This is the lower of two rotors that lift a 27 g indoor toy. It turns clockwise seen from above, at 4,300 rpm in hover and 4,950 at most, and must lift 0.15 N in hover for about 2 mN m.

It hangs on a 1 x 8 mm spring pin across the shaft. Measured from the pin's axis, the metal head inside it has a round neck, 3.4 mm across at its flange and 3.2 at 1.5 mm up. The 6 mm flange lies 3.2 mm below. The pin's free ends may spring open to 1.15 mm.

The rotor must tilt 5° each way about the pin and then stop on the neck. When the toy tips, it should keep its own plane and so change the blades' pitch. A neighbouring strut limits it to 110 mm across. No bare blade tips: hands come close, and it will hit walls. Its strut is marked with one pip. Yearly need: 300,000.

To keep its plane, the rotor needs mass far out, and the blade tips need a guard. One ring does both. It is 108 mm across, 3 mm high and 0.85 mm thick.

Everything is one injection moulding in polypropylene, which is light and bends rather than shatters. At 4,950 rpm the rim runs at 28 m/s and sees only 0.7 MPa of hoop stress.

Two cambered blades lie along the pin, so tilting feathers them. Their pitch falls from 21° at the root to 9° at the ring, as the speed through the air rises. A crossbar square to them, 1.6 x 1 mm and oval for low drag, holds the ring's other two sides.

The hub's window narrows upward, so at 5° it meets the neck both above and below the pin. The hub rocks on the pin's ends in 1.25 mm half bearings. The inner pair opens downward and the outer pair upward, which needs no side cores. One pip on each arm of the crossbar matches the strut.

The part in CadQuery (millimetres):

```python
"""Left rotor, the lower one. Levels are taken from the middle of the ring; the pin's axis runs along y at z = 2."""

from math import cos, radians, sin, tan
import cadquery as cq

LEFT, RIGHT = -1, 1
DRAFT = 1
PLAY = 0.2
CLOSE = 0.1
PIP_D, PIP_H, PIP_PITCH, PIPS = 0.8, 0.3, 2, {LEFT: 1, RIGHT: 2}  # they pair each rotor with its strut on the line
RING_D, RING_H, RING_T = 108, 3, 0.85
CROSSBAR_H, CROSSBAR_W = 1, 1.6  # oval, for less drag than a round one; its width
RING_RIBS, RIB_R = 12, 0.4  # ejector ribs inside the ring; their number
BLADE_T = 0.85
BLADE = ((3.3, 4.8, 7.8, 21, 0.5, 0), (12, 5.6, 6, 16, 0.6, 0.3), (22, 6.2, 5.8, 16, 0.9, 0.5), (33, 6, 6.5, 15.5, 1, 0.2), (44, 6, 6.5, 12.5, 1, 0), (RING_D / 2 - 0.1, 5.6, 6.6, 9, 0.7, -0.05))
HUB_W, HUB_L, HUB_R, HUB_LEVELS = 6.4, 7.8, 1.8, (-0.9, 3.5)
PIN_Z = 2
TILT = 5
PIN_FREE = 1.15  # ISO 8750: the most that the pin's free ends, on which the hub turns, spring open to
HEAD_D = 6
NECK_D = 3.4
HEAD_STOP = PIN_Z + (HUB_LEVELS[0] - PIN_Z - HEAD_D / 2 * sin(radians(TILT))) / cos(radians(TILT))
SLOPE = tan(radians(DRAFT))


def across(y):
    """A workplane at depth y, with x to the right and z up."""
    return cq.Workplane("XZ", origin=(0, y, 0))


def open_seat(workplane, d, centre, way, reach):
    """A half bearing: a round seat at (0, centre) whose flared mouth opens along y."""
    r, flare = way * d / 2, way * (d / 2 + reach * SLOPE)
    return (
        workplane.moveTo(-r, centre)
        .threePointArc((0, centre - r), (r, centre))
        .lineTo(flare, centre + way * reach)
        .lineTo(-flare, centre + way * reach)
        .close()
    )


def rounded_loft(bottom, top):
    """A straight-sided body between the hub's levels; each end has a width, a length and a corner radius."""
    low, high = HUB_LEVELS
    lower, upper = (cq.Sketch().rect(w, l).vertices().fillet(r) for w, l, r in (bottom, top))
    return (
        cq.Workplane(origin=(0, 0, low))
        .placeSketch(lower, upper.moved(cq.Location(cq.Vector(0, 0, high - low))))
        .loft(ruled=True)
    )


def neck_r(level):
    """The head's neck tapers from its flange."""
    return NECK_D / 2 - abs(level - HEAD_STOP) * SLOPE


def camber_line(sizes, spin):
    """Trailing edge, crest and leading edge of the front blade at one row. spin is 1 for anticlockwise from above."""
    r, lead, trail, pitch, camber, level = sizes
    rise = tan(radians(pitch))
    points = [(-trail, 0), ((lead - trail) / 2, camber), (lead, 0)]
    return [cq.Vector(spin * x, -r, level + x * rise + bulge) for x, bulge in points]


def blade(spin):
    """A cambered, twisted plate with round edges."""
    sections = []
    for sizes in BLADE:
        line = cq.Edge.makeThreePointArc(*camber_line(sizes, spin))
        upper, lower = (
            [line.positionAt(u) + line.tangentAt(u).cross(cq.Vector(0, face, 0)) * (BLADE_T / 2) for u in (0.03, 0.5, 0.97)]
            for face in (1, -1)
        )
        arcs = (upper, (upper[2], line.positionAt(1), lower[2]), lower[::-1], (lower[0], line.positionAt(0), upper[0]))
        sections.append(cq.Wire.assembleEdges([cq.Edge.makeThreePointArc(*points) for points in arcs]))
    envelope = cq.Workplane().cylinder(20, (RING_D - RING_T) / 2)
    return cq.Workplane(obj=cq.Solid.makeLoft(sections)).intersect(envelope)


def pin_seats(way):
    """Half bearings for the pivot pin: the inner pair opens downward, the outer pair upward."""
    inner, outer = NECK_D / 2 - PLAY, HUB_L / 2
    middle = (NECK_D / 2 + outer) / 2
    y0, y1 = (inner, middle) if way < 0 else (middle, outer)
    seat = open_seat(across(y1), PIN_FREE + CLOSE, PIN_Z, way, 3.5).extrude(y1 - y0)
    return seat.mirror("XZ", union=True)


def hub_window():
    """It narrows upward, so that at TILT its lower and upper edges both meet the head's neck."""
    tilt = radians(TILT)
    return rounded_loft(*(
        (2 * (neck_r(level) + abs(level - PIN_Z) * sin(tilt)) / cos(tilt), 2 * neck_r(level) + CLOSE, 0.5)
        for level in HUB_LEVELS
    ))


spin = LEFT

r, (low, high) = RING_D / 2, HUB_LEVELS

ring = (
    cq.Workplane("XZ")
    .polyline([(r - RING_T, -RING_H / 2), (r - 0.04, -RING_H / 2), (r, 0), (r - 0.04, RING_H / 2), (r - RING_T, RING_H / 2)])
    .close()
    .revolve(360, (0, 0, 0), (0, 1, 0))
)
ribs = (
    cq.Workplane()
    .polarArray(r - RING_T, 180 / RING_RIBS, 360, RING_RIBS)
    .circle(RIB_R)
    .extrude(RING_H / 2, both=True)
)
crossbar = (
    cq.Workplane("YZ", origin=(RING_T / 2 - r, 0, 0))
    .slot2D(CROSSBAR_W, CROSSBAR_H)
    .extrude(RING_D - RING_T)
)
part = ring.union(ribs).union(crossbar)

pip = cq.Solid.makeCone(PIP_D / 2, PIP_D / 4, CROSSBAR_H / 2 + PIP_H)
pips = (
    cq.Workplane(origin=(HUB_W, 0, 0))
    .rarray(PIP_PITCH, 1, PIPS[spin], 1)
    .eachpoint(lambda loc: pip.moved(loc), useLocalCoordinates=True)
)
front_blade = blade(spin)
for feature in (pips, front_blade):
    part = part.union(feature).union(feature.rotate((0, 0, 0), (0, 0, 1), 180))

spread = (high - low) * tan(radians(0.6 * DRAFT))
hub = rounded_loft(
    (HUB_W - 0.1 + 2 * spread, HUB_L - 0.1 + 2 * spread, HUB_R + spread),
    (HUB_W - 0.1, HUB_L - 0.1, HUB_R),
)
part = part.union(hub).cut(hub_window())
for way in (-1, 1):
    part = part.cut(pin_seats(way))

result = part
```
